This part is the laminated limb at either end of a three-phase transformer core. A coil of 7.8 V a turn at 50 Hz sits round it.

Put the datum at the limb's centre. The yokes' middle lines lie at z = ±240 mm, and both yokes run off toward -x. They meet the limb in 45 degree mitres through (0, ±240), stepped through six positions 3 mm apart.

The coil bore is 126 mm in x and 240 mm in y, with semicircular ends, and 2 mm of oil must remain all round. Inside it, up to 1.6 mm of binding goes round the limb, and a pack 32 mm wide and 6 mm thick lies on the middle of each y face.

It runs in oil at up to 105 °C. Quantity: 1,000 a year, without hard press tools.

The coil sets the steel area. At 1.67 T, safely under saturation, 7.8 V needs 7.8 / (4.44 x 50 x 1.67) = 210 cm² net. One sheet width cannot reach that in this bore: the best rectangle is about 178 cm² gross and would need 2.07 T.

Six widths from 115 down to 60 mm, piled 215 mm deep, follow the rounded ends and give 222 cm² gross, 211 net at a stacking factor of 0.95. With the packs and binding on, at least 2.6 mm of oil is left.

The sheet is 0.23 mm grain-oriented steel with the grain along the limb, slit and sheared at 45 degrees. The widest sheet is 595 mm long on its outer edge and 365 mm on its inner edge. Every sheet of one width has the same outline; it only slides lengthwise by up to 7.5 mm to make the six joint positions, drawn as 1.25 mm books.

The part in build123d (millimetres):

```python
"""Outer limb."""

from build123d import *

PACKETS = [(115, 110), (105, 155), (95, 175), (85, 190), (75, 200), (60, 215)]  # sheet width, depth over the packets
CORE_W, CORE_D = PACKETS[0][0], PACKETS[-1][1]
WINDOW_H = 365
LAP_STEPS = 6
LAP_SHIFT = 3
BOOK = 1.25  # each step is drawn as a book of this thickness
RISE = WINDOW_H + CORE_W  # between the yokes' middles
LAPS = [(step - (LAP_STEPS - 1) / 2) * LAP_SHIFT for step in range(LAP_STEPS)]


def stack(outline):
    """Books of sheets piled along y; outline(half width, shift) gives a sheet's corners."""
    with BuildPart() as pile:
        for book in range(round(CORE_D / BOOK)):
            start = book * BOOK - CORE_D / 2
            width = next(w for w, depth in PACKETS if abs(2 * start + BOOK) < depth)
            with BuildSketch(Plane.XZ.offset(start)):
                Polygon(*outline(width / 2, LAPS[book % LAP_STEPS]), align=None)
        extrude(amount=BOOK)
    return pile.part


end = RISE / 2

result = stack(lambda h, s: [(h, -end - h - s), (h, end + h - s), (-h, end - h - s), (-h, -end + h - s)])
```
